In a wafer prober, a small 24 V circuit board amplifies the signal of a height gauge. It lies under a lid that staff lift off to reach wafers by hand. Needed: a guard over the board, 150 a year, that keeps off fingers and dropped screws.

Datum: the board's upper face, x and y from its centre, in mm.

- The board spans x = -42 to 42 and y = -38 to 38.
- Three spacers stand at (-36, 32), (36, 32) and (0, -31). Their tops are 6 above the board, with M3 threads 4 deep.
- Plugs leave on both sides; their leads turn away at x = -62 and x = 58, near y = 10. Cover these bends too.
- A trimmer at (8, 16) is set with a screwdriver while the guard is on.
- The board must stay visible.
- The lid's underside is 18 above the board, and a bar under the lid begins at y = 44.9.

The guard has to be transparent, insulating and hard to crack, which points to clear polycarbonate. A flat sheet on the three spacers is enough: the 6 mm gap beneath it is too low for a finger. A CNC router cuts the outline and all the holes, with no tool to pay for; a laser would char polycarbonate this thick.

The sheet runs from x = -68 to 86, past the bends of both leads. In front it reaches 26 mm beyond the board, with slanted corners. At the back it ends level with the board at y = 38, 6.9 mm short of the lid's bar.

It is 3 mm thick. A 2 mm sheet would bend (3/2)³ = 3.4 times as far under a pressing hand. An M3 x 6 screw then still reaches 3 mm into its spacer, and the screw heads end 12 mm above the board, 6 mm under the lid.

The screw holes are 3.4 mm. The hole over the trimmer is only 2.8 mm, which stops an M3 thread and still passes a 2.4 mm trimming screwdriver. A 6 mm hole would take a thicker screwdriver, but an M3 cap screw, 5.5 mm across the head, would fall through it onto the board with 0.5 mm to spare.

The model, in build123d:

```python
"""Board shield. z = 0 is its underside, 6 above the board's upper face; x and y are from the board's centre."""

from build123d import *

CUT = Mode.SUBTRACT
MACHINE = Location()


def outline(corners):
    """A polygon; a corner with a third number is rounded by it."""
    with BuildSketch() as sketch:
        Polygon(*[tuple(c[:2]) for c in corners], align=None)
        for u, v, radius in (c for c in corners if len(c) == 3):
            fillet(sketch.vertices().sort_by_distance((u, v, 0))[0], radius)
    return sketch.sketch


def pad(sketch, span, axis="Z", mode=Mode.ADD, on=MACHINE):
    """Extrudes a sketch over a span of the axis. Its u and v are x, y for Z; y, z for X; x, z for Y."""
    start = {"X": Plane.YZ.offset(min(span)), "Y": Plane.XZ.offset(-max(span)), "Z": Plane.XY.offset(min(span))}[axis]
    plane = Plane(on * start.location)
    extrude(plane * sketch, amount=abs(span[1] - span[0]), dir=plane.z_dir, mode=mode)


def prism(corners, span, axis="Z", mode=Mode.ADD, on=MACHINE):
    pad(outline(corners), span, axis, mode, on)


def disc(d, span, at=((0, 0),), axis="Z", mode=Mode.ADD, on=MACHINE):
    with BuildSketch() as sketch:
        with Locations(*at):
            Circle(d / 2)
    pad(sketch.sketch, span, axis, mode, on)


def bore(d, span, at=((0, 0),), axis="Z", on=MACHINE):
    disc(d, span, at, axis, CUT, on)


SENSOR_BOARD_HOLES = [(-36, 32), (36, 32), (0, -31)]
SHIELD_T = 3
ZERO_TRIMMER, TRIMMER_HOLE_D = (8, 16), 2.8  # set through a hole in the shield, too small for an M3 screw

with BuildPart() as p:
    prism([(-68, 38, 3), (-68, -25, 3), (-20, -64, 3), (56, -64, 3), (86, -28, 3), (86, 38, 3)], (0, SHIELD_T))
    bore(3.4, (0, SHIELD_T), SENSOR_BOARD_HOLES)
    bore(TRIMMER_HOLE_D, (0, SHIELD_T), [ZERO_TRIMMER])

result = p.part
```
